Both gears of a small right-angle drive are the same piece, bored for an 8 mm shaft. The motor's shaft is only 5 mm. Please bridge the difference.

Distances are from the motor's face.
- Motor shaft: 5 mm, 24 mm long, with a flat 0.5 mm deep over its last 18 mm.
- The motor's plate and pilot take up the first 2 mm.
- Gear: from 16 to 30.5 mm. Its bore is 8.3 mm with a flat 3.65 mm from the axis. Its M3 set screw is at 20 mm, on the flat's side, and is long enough to reach the motor's shaft.
- Free radius behind the gear: 11 mm.

The torque is 0.4 N m, in both directions, with frequent starts. One per machine, 100 machines a year.

Gear and motor shaft must run true to each other, so bore and outside are turned on one axis, in 6061 aluminium. The flat and cross holes are milled and drilled afterwards.

The front part is 8 mm in diameter and 14.5 mm long, the gear's full length. A flat 3.5 mm from the axis matches the gear's bore. Behind it a 12 mm collar, 12 mm long, gives the gear a shoulder at 16 mm. It ends 2 mm clear of the motor's plate.

The 5 mm bore is 21 mm deep and takes 20 mm of the motor's shaft.

An M3 set screw in the collar bears on the motor's flat. The gear's own screw passes through a 3.4 mm hole and bears on the same flat, so the gear drives directly on the motor's shaft. The thin front part mainly centres it, to within 0.15 mm: the gear's bore has 0.3 mm of play, and the screw pulls the gear to one side. That takes up 2 x 0.15 x cos 45° x tan 20° = 0.08 mm of the teeth's backlash. The other gear has the same bore on a shaft ground to 7.95 mm, so it can sit 0.175 mm off and take up 0.09 mm more. The backlash is 0.3 mm at the teeth's outer ends and 0.23 mm at their inner ends, so even with 0.17 mm taken up the gears don't bind.

CAD program (CadQuery, mm):

```python
"""Adapter. Origin on the collar's shoulder, 16 mm from the motor's face; +Z points away from the motor."""

import cadquery as cq

MOTOR_SHAFT_D = 5
# the next three are measured back towards the motor from the apex of the gears' cones, 46 mm from the motor's face
GEAR_FRONT = 15.5
GEAR_END = 30
GEAR_SET = 26
FLAT = 0.5
SHAFT_D = 8
COLLAR_D, COLLAR_L, ADAPTER_BORE_L, ADAPTER_EDGE = 12, 12, 21, 0.3
SPIGOT_L = GEAR_END - GEAR_FRONT
M3 = 3
M3_CLEAR = 3.4

adapter = (
    cq.Workplane("XY")
    .circle(COLLAR_D / 2)
    .extrude(-COLLAR_L)
    .faces("<Z")
    .edges()
    .chamfer(ADAPTER_EDGE)
)
spigot = (
    cq.Workplane("XY")
    .circle(SHAFT_D / 2)
    .extrude(SPIGOT_L)
    .faces(">Z")
    .edges()
    .chamfer(ADAPTER_EDGE)
)
adapter = adapter.union(spigot)

bore = (
    cq.Workplane("XY", origin=(0, 0, -COLLAR_L))
    .circle(MOTOR_SHAFT_D / 2)
    .extrude(ADAPTER_BORE_L)
)
flat = (
    cq.Workplane("XY", origin=(SHAFT_D / 2, 0, 0))
    .box(2 * FLAT, SHAFT_D, SPIGOT_L, centered=(True, True, False))
)
collar_screw = (
    cq.Workplane("YZ", origin=(0, 0, -COLLAR_L / 2))
    .circle(M3 / 2)
    .extrude(COLLAR_D)
)
# the gear's screw passes through to the motor's flat
gear_screw = (
    cq.Workplane("YZ", origin=(0, 0, GEAR_END - GEAR_SET))
    .circle(M3_CLEAR / 2)
    .extrude(SHAFT_D)
)

result = adapter.cut(bore).cut(flat).cut(collar_screw).cut(gear_screw)
```
